Please design the moving part of a small air cylinder that spreads the tails of two cutting jaws. Datum: the end cap's face, which it rests on; distances run forward.

- Cylinder: 20 mm bore, from 1.8 to 12.9 mm, and wider behind, where the seal can't bear. Air at 4.9 to 5.9 bar, so up to 185 N.
- Return spring: 14 mm outside, 11.6 mm inside, bearing on the part at 5.2 mm with 20 to 32 N.
- Guide hole: 7 mm, from 21.6 to 27.5 mm. A slot 3.5 mm high follows, open to both sides.
- Tails: in the slot, one each side, 3.455 mm thick, with bearing curves of 8 mm radius. The curves' centres stand 31.9 mm forward and 8.2 mm off the axis at rest, 32.5 and 9.9 mm when shut.

It must back out by itself when the grease is poor, and mustn't turn. 120 strokes a minute; 2,000 parts a year.

Head, rod and wedge are one piece of 42CrMo4, turned in one chucking so that they run true. Flats and wedge are then milled, and rod and wedge induction-hardened and ground, because the tails bear on a line: at a friction of 0.05 each takes up to 197 N, about 520 MPa over 3.3 mm.

The wedge has 20° a side. It shuts the jaws in 5.2 mm of the 7.7 mm available and backs out up to a friction of tan 20° = 0.36. A slimmer wedge would push harder, but stick sooner.

Two flats, 3.3 mm apart, run in the slot and stop it turning. They also let the spring's room breathe through the guide.

The head is 19.95 mm across and 5.2 mm long. Its groove, 17.35 mm at the floor, squeezes a 1.5 mm O-ring by 12%, for little drag. The 0.8 mm fillet under the head stays well inside the spring.

The model, in CadQuery:

```python
"""Piston.

x = 0 is the head's front face, 5.2 mm forward of the end cap's face, and forward is -X.
PIVOT_X, PISTON_X, on_jaw and wedge_apex count from the body's own zero, 23.4 mm forward of the cap's face.
"""

import math
import cadquery as cq

BARREL_L = 28
NOSE_L = 28
PIVOT_SETBACK, PIVOT_Y = 2.3, 3
PIVOT_X = PIVOT_SETBACK - NOSE_L
BORE_D = 20
GUIDE_D = 7
CAP_THREAD_L = 3
MOUTH_L = 1.6
EDGE = 0.3
RUNNING = 0.05  # taken off the shaft
SPIGOT_L = MOUTH_L + CAP_THREAD_L
PISTON_L, PISTON_LAND, ROD_FILLET = 5.2, 1.2, 0.8
SEAL_GROOVE_D = 17.35
SEAL_GROOVE_W = 2
SEAL_GROOVE_R = 0.5
WEDGE_ANGLE, WEDGE_TIP_W, WEDGE_LEAD_D = 20, 0.8, 2.7  # a side: it backs out by itself up to a friction of 0.36
WEDGE_T, FLATS_END, FLATS_R = 3.3, -6, 1  # the flats keep it from turning, and the spring's room breathes along them
PISTON_X = BARREL_L - SPIGOT_L - PISTON_L
JAW_OPEN = 5.7  # 3 mm between the tips
CAM_X, CAM_Y, CAM_R = 16.6, 6.9, 8  # centre and radius of the curve that rides on the wedge


def sin(angle):
    return math.sin(math.radians(angle))


def cos(angle):
    return math.cos(math.radians(angle))


def tan(angle):
    return math.tan(math.radians(angle))


def on_jaw(x, y, opened):
    """Where a point of the right jaw lies in the body when the jaw is opened so far."""
    return PIVOT_X + x * cos(opened) + y * sin(opened), PIVOT_Y - x * sin(opened) + y * cos(opened)


def wedge_apex(opened):
    """Where the wedge's flanks would meet when they touch the tails."""
    x, y = on_jaw(CAM_X, CAM_Y, opened)
    return x - (y * cos(WEDGE_ANGLE) - CAM_R) / sin(WEDGE_ANGLE)


ROD_D = GUIDE_D - RUNNING
WEDGE_APEX_X = wedge_apex(JAW_OPEN) - PISTON_X
WEDGE_TIP_X = WEDGE_APEX_X + WEDGE_TIP_W / 2 / tan(WEDGE_ANGLE)
WEDGE_BASE_X = WEDGE_APEX_X + ROD_D / 2 / tan(WEDGE_ANGLE)


def turned(*corners):
    """A turned piece, from the corners of half its section as (x, diameter)."""
    section = cq.Workplane("XY").polyline([(x, d / 2) for x, d in corners]).close()
    return section.revolve(360, (0, 0, 0), (1, 0, 0))


def rim(piece, x, d):
    """The round edge of that diameter at x."""
    return piece.edges("%CIRCLE").filter(lambda e: abs(e.Center().x - x) < 1e-3 and abs(2 * e.radius() - d) < 1e-3)


d, groove_end = BORE_D - RUNNING, PISTON_LAND + SEAL_GROOVE_W
piston = turned((WEDGE_TIP_X, 0), (WEDGE_TIP_X, ROD_D), (0, ROD_D), (0, d), (PISTON_LAND, d),
                (PISTON_LAND, SEAL_GROOVE_D), (groove_end, SEAL_GROOVE_D), (groove_end, d), (PISTON_L, d), (PISTON_L, 0))
piston = rim(piston, 0, d).add(rim(piston, PISTON_L, d)).chamfer(EDGE)
piston = rim(piston, WEDGE_TIP_X, ROD_D).chamfer((ROD_D - WEDGE_LEAD_D) / 2)
piston = rim(piston, 0, ROD_D).fillet(ROD_FILLET)
piston = rim(piston, PISTON_LAND, SEAL_GROOVE_D).add(rim(piston, groove_end, SEAL_GROOVE_D)).fillet(SEAL_GROOVE_R)

# Two flats, then the wedge's flanks
flat = (
    cq.Workplane("XY")
    .box(BARREL_L, 2 * ROD_D, ROD_D, centered=(False, True, False))
    .edges("|Y")
    .fillet(FLATS_R)
    .translate((FLATS_END - BARREL_L, 0, WEDGE_T / 2))
)
piston = piston.cut(flat).cut(flat.mirror("XY"))
flank = (
    cq.Workplane("XY")
    .polyline([(WEDGE_APEX_X, 0), (WEDGE_BASE_X + 1, ROD_D / 2 + tan(WEDGE_ANGLE)), (WEDGE_APEX_X, ROD_D)])
    .close()
    .extrude(ROD_D, both=True)
)
piston = piston.cut(flank).cut(flank.mirror("XZ"))

result = piston
```
